A toy drone shows its nose by a white lamp under a window in the upper shell. This part is that window. Datum: the well's axis, at the underside of the well's rim; +z is up and +y runs toward the tail.

- The well is 14.4 mm across at the datum. The window enters from below and stands proud through it. The nose's skin lies 3.8 mm above the datum at the axis and falls 15.5° toward the front.
- The rim's seat is a ring from 7.2 to 8.1 mm radius.
- One 1.4 mm tapping screw enters a boss from below at (-5, 9.2). The boss ends at z 0.
- Two posts, 2 mm across, stand under the rim at (-3.5, -6.3) and (7.2, 0). Their tops are at z -1.2, and they take a thumb's push.
- The lamp lies about 6 mm below the datum, 1 mm behind the axis, and must be seen from the front, the sides and above.
- It must survive the craft's 1 m drops.
- 100,000 a year.

The window has to pass light and take a thumb, so I mould it in polycarbonate, which is tough in thin walls. The grade is a milky, light-diffusing one that hides the lamp at 1.1 mm; it takes some of the lamp's light.

The dome is 13.6 mm across its corners, leaving 0.4 mm in the well, and rises 6.6 mm, which is 2.8 mm above the skin at the axis, so that light can leave sideways too. Its outside has 20 facets in plan; the bore is smooth. The wall is about 1.1 mm throughout.

A clear dome would miss the view from the front and the sides. The well's edge hides the lamp from anyone lower than about 54° above level at the sides (9.8 mm up over 7.2 mm out) and 44° ahead (7.8 over 8.2), and the facets turn the light by only a few degrees. The milky grade scatters it within the wall, so that the part above the skin glows to all sides. Seen level, that part is 2.8 mm high from the sides and 4.8 mm from ahead, where the well's edge is only 1.8 mm above the datum (6.6 - 1.8). A matt bore would not do: light reaches that part climbing at 44° or more, and a spark-eroded face spreads it by only some 20°.

A flange of 16.4 mm lies under the rim, so the dome cannot be pulled out. It is 1.1 mm thick: the posts stand 0.1 mm below it, clear in assembly but there when someone presses. An ear with a 1.6 mm hole reaches the single screw.

The mould parts in the flange. The gate is on the flange's edge, opposite the ear, where the shell hides its scar.

CAD program (CadQuery, mm):

```python
"""Dome. A faceted light dome of milky polycarbonate, which glows to all sides; its flange lies under the well, with an ear for one screw."""

import math
import cadquery as cq

CLEAR_R = 0.8
NOSE_Y = -36
DOME_R = 6.8
DOME_WELL_R = 7.2
DOME_SCREW, DOME_FLANGE = (-5, -26.8), 1.1


def polar(r, degrees):
    return r * math.cos(math.radians(degrees)), r * math.sin(math.radians(degrees))


facets = 20


def ring(rise):
    r, z = polar(DOME_R, rise)
    return cq.Wire.makePolygon([cq.Vector(*polar(r, 360 * k / facets), z) for k in range(facets)], close=True)


ear = (DOME_SCREW[0], DOME_SCREW[1] - NOSE_Y)
ear_slot = cq.Workplane("XY").pushPoints([(ear[0] * 0.8, ear[1] * 0.8)]).slot2D(
    0.4 * math.hypot(*ear) + 4.2, 4.2, math.degrees(math.atan2(ear[1], ear[0]))
).extrude(-DOME_FLANGE)
shell = cq.Workplane(obj=cq.Solid.makeLoft([ring(rise) for rise in (0, 20, 40, 58, 76)], True))

profile = (
    cq.Sketch()
    .polygon([(0, -1.2), (DOME_R - 1.15, -1.2), (DOME_R - 1.25, DOME_R - 1.35), (0, DOME_R - 1.35), (0, -1.2)])
    .vertices(">(1,1,0)")
    .fillet(DOME_R - 1.5)
    .reset()
)
hollow = cq.Workplane("XZ").placeSketch(profile).revolve(360, (0, 0, 0), (0, 1, 0))

dome = (
    cq.Workplane("XY")
    .circle(DOME_WELL_R + 1)
    .extrude(-DOME_FLANGE)
    .union(cq.Workplane("XY").pushPoints([ear]).circle(2.3).extrude(-DOME_FLANGE))
    .union(ear_slot)
    .union(shell)
    .cut(hollow)
    .pushPoints([ear])
    .hole(2 * CLEAR_R)
)

result = dome
```
